Air at 3.5 to 4.5 bar, at most 7, has to pull a paint needle back by 4 mm against a spring of 69 N, rising to 103, and some 32 N of friction. Distances are from the face that the air pushes, with the valve shut. The anodised aluminium housing has a 28 mm bore, plain from 1 mm ahead to 10.5 behind, and a coaxial 12 mm bore from 13 mm ahead, plain from 10.6 to 2 and broken by a vent hole before that; air must leak past neither. A fixed screw ends 11.8 mm ahead.

The needle is 2.97 mm thick, ends 14.5 behind and has a neck 2.4 mm thick and 3.2 wide, centred at 10.2. The spring, 11 mm outside and 7.4 inside, starts 13.5 behind. A stop with a 7 mm stem waits at 39. Yearly quantity: 1,500.

The air acts on the ring between 28 and 12 mm: 503 mm² × 0.35 MPa = 176 N, against 135 needed. So the lowest pressure still opens the valve.

I turn the piston from 6061 and hard anodise it, since head and stem run straight in the housing with no guide ring. They are 27.9 and 11.9 mm, with at least 0.1 mm of play, and are cut in one chucking to stay coaxial. Each has a groove 2.4 mm wide for a greased O-ring of 1.8 mm cord, squeezed 12 percent to keep friction low. Both rings stay on plain bore through the whole stroke.

Behind the head a 12 mm hub holds the needle with two opposed M3 set screws in its neck, and its end seats the spring. A 7 mm rod guides the spring from inside and ends at 35, so it meets the stop after 4 mm. At 7 bar that contact carries under 10 MPa.

CAD program (build123d, mm):

```python
"""Piston."""

import math
from collections import namedtuple
from build123d import *

Drilling = namedtuple("Drilling", "at along d depth tap tapped pitch point sink", defaults=(0, 0, 0, 140, 0))
DOWN = (0, 0, -1)


def tan(degrees):
    return math.tan(math.radians(degrees))


def cone(d, angle, small=0):
    """Length of a cone of that included angle, from diameter d down to small."""
    return (d - small) / 2 / tan(angle / 2)


EDGE = 0.3  # broken edge
LEAD = 0.6  # bevel on the end of the spring's guide rod
STEM_BORE = 12
CYLINDER_D = 28
PISTON_PLAY = 0.1  # head and stem are h8 in H8 bores after anodising, and each pair is cut in one chucking
STEM_L, STEM_GROOVE_X, STEM_GROOVE_W, STEM_GROOVE_D = 10.5, -9, 2.4, 8.85
HEAD_L, HEAD_GROOVE_W, HEAD_GROOVE_D = 6.4, 2.4, 24.85
HUB_D, HUB_END, GUIDE_D, PISTON_END = 12, 13.5, 7, 35
NEEDLE_HOLE = 3
NEEDLE_END = 14.5
NEEDLE_SCREW_X = 10.2
STEM_D, HEAD_D = STEM_BORE - PISTON_PLAY, CYLINDER_D - PISTON_PLAY
PISTON_FRONT = [
    (-STEM_L, STEM_D - 2 * EDGE), (-STEM_L + EDGE, STEM_D), (0, STEM_D), (0, HEAD_D - 2 * EDGE), (EDGE, HEAD_D)]
PISTON_REAR = [
    (HEAD_L - EDGE, HEAD_D), (HEAD_L, HEAD_D - 2 * EDGE), (HEAD_L, HUB_D), (HUB_END, HUB_D), (HUB_END, GUIDE_D),
    (PISTON_END - LEAD, GUIDE_D), (PISTON_END, GUIDE_D - 2 * LEAD)]
PISTON_GROOVES = [(STEM_GROOVE_X, STEM_GROOVE_W, STEM_GROOVE_D), ((HEAD_L - HEAD_GROOVE_W) / 2, HEAD_GROOVE_W, HEAD_GROOVE_D)]  # x, width, root
NEEDLE_SCREW_HOLE = Drilling((NEEDLE_SCREW_X, 0, HUB_D / 2), DOWN, 2.5, HUB_D + 2, 3, HUB_D + 1.2, 0.5)


def section(points):
    """Half section of a turned shape, from (x, diameter) or (x, diameter, corner radius)."""
    with BuildSketch() as half:
        with BuildLine():
            Polyline([(p[0], p[1] / 2) for p in points], close=True)
        make_face()
        for x, d, radius in (p for p in points if len(p) == 3):
            fillet(half.vertices().sort_by_distance((x, d / 2))[0], radius)
    return half.sketch


def solid(points):
    """The same for a shape that is closed on the axis."""
    return section([(points[0][0], 0), *points, (points[-1][0], 0)])


def groove(x, width, root, outer=40):
    return section([(x, root), (x + width, root), (x + width, outer), (x, outer)])


def drilled(holes):
    """What drills and taps take out."""
    rooms = []
    for h in holes:
        r = (h.tap or h.d) / 2
        mouth = [(r + h.sink, 0), (r, h.sink)] if h.sink else [(r, 0)]
        threaded = [(r, h.tapped), (h.d / 2, h.tapped)] if h.tap else []
        wall = [(h.d / 2, h.depth)] if h.depth > h.tapped else []
        with BuildPart() as room:
            with BuildSketch(Plane.XZ):
                with BuildLine():
                    Polyline((0, 0), *mouth, *threaded, *wall, (0, h.depth + cone(h.d, h.point)), close=True)
                make_face()
            revolve(axis=Axis.Z)
        rooms.append(Plane(h.at, z_dir=h.along) * room.part)
    return rooms


with BuildPart() as piston:
    revolve(solid(PISTON_FRONT + PISTON_REAR), Axis.X)
    for seal in PISTON_GROOVES:
        revolve(groove(*seal), Axis.X, mode=Mode.SUBTRACT)
    revolve(solid([(-STEM_L, NEEDLE_HOLE + 2 * EDGE), (-STEM_L + EDGE, NEEDLE_HOLE), (NEEDLE_END, NEEDLE_HOLE)]), Axis.X, mode=Mode.SUBTRACT)
    add(drilled([NEEDLE_SCREW_HOLE]), mode=Mode.SUBTRACT)

result = piston.part
```
